A syringe's barrel has to hang in line with its plunger, in front of a flat vertical frame. Take the frame's face and a row of two M4 screws in it, 39 mm apart, as datum: the plunger's axis stands 53 mm ahead of the face, midway between the screws, and the barrel's top is 10 mm above their row. Two M3 screws enter the barrel from above, 8 mm either side of the axis. A loose guide bush, 10 mm outside, lies flush in the barrel's top and must not come out when the 6 mm plunger rises. Allow for 50 N along the plunger, indoors with occasional splashes of diluent. The number needed is 2,000 a year.

Two faces at a right angle join frame and barrel, so one bent strip does the job: 2 mm DC01, laser-cut, folded once and zinc-plated against splashes. It is 52 mm wide, which takes in both M4 holes.

The top leg lies on the barrel. Its 7.5 mm hole clears the plunger by 0.75 mm all round, yet covers 1.25 mm of the bush's rim and so keeps the bush in without a part of its own.

The 50 N acts 52 mm from the middle of the upright leg. Across the two screw holes 43 mm of width is left, so the stress is 50 x 52 / 28.7 = 91 MPa, which mild steel bears. The top leg bends about 0.3 mm at that load. The upright leg is only 20 mm high; the M4 heads sit 4 mm below the end of the bend.

CAD program (OpenSCAD, mm):

```openscad
// Barrel bracket. Z is up and -y is forward: the frame's face is y = -3, the row of M4 screws is at z = -122, and the plunger's axis stands at x = 0, y = -56.

$fn = 96;
eps = 0.01;

M3_CLEAR = 3.4;
M4_CLEAR = 4.5;
SHEET = 2;
HEAVY = 3;
SLIDE_SCREWS = [19.5, -122];  // reach to either side, height
PLUNGER_Y = -56;
BARREL_TOP = -112;
PLUNGER_D = 6;
BARREL_SCREWS = [-8, 8];

WIDTH = 52;
BOTTOM = -130;
FRONT = PLUNGER_Y - 14;

// Points of an arc about centre, from angle a to angle b.
function arc(centre, r, a, b, steps = $fn / 4) =
    [for (i = [0:steps])
        let (angle = a + (b - a) * i / steps)
        centre + r * [cos(angle), sin(angle)]];

// Bent sheet in y and z; the bend has an inner radius of SHEET.
module profile() {
    bend = [-HEAVY - 2 * SHEET, BARREL_TOP - SHEET];
    polygon(concat(
        [[-HEAVY, BOTTOM]],
        arc(bend, 2 * SHEET, 0, 90),
        [[FRONT, BARREL_TOP + SHEET], [FRONT, BARREL_TOP]],
        arc(bend, SHEET, 90, 0),
        [[-HEAVY - SHEET, BOTTOM]]
    ));
}

// Hole up through the top flange.
module top_hole(d, x) {
    translate([x, PLUNGER_Y, BARREL_TOP - eps])
        cylinder(d = d, h = SHEET + 2 * eps);
}

module barrel_bracket() {
    difference() {
        rotate([90, 0, 90])
            linear_extrude(height = WIDTH, center = true)
                profile();

        top_hole(PLUNGER_D + 1.5, 0);  // its rim keeps the bush in

        for (x = BARREL_SCREWS)
            top_hole(M3_CLEAR, x);

        for (side = [-1, 1])
            translate([side * SLIDE_SCREWS[0], -HEAVY + eps, SLIDE_SCREWS[1]])
                rotate([90, 0, 0])
                    cylinder(d = M4_CLEAR, h = SHEET + 2 * eps);
    }
}

barrel_bracket();
```
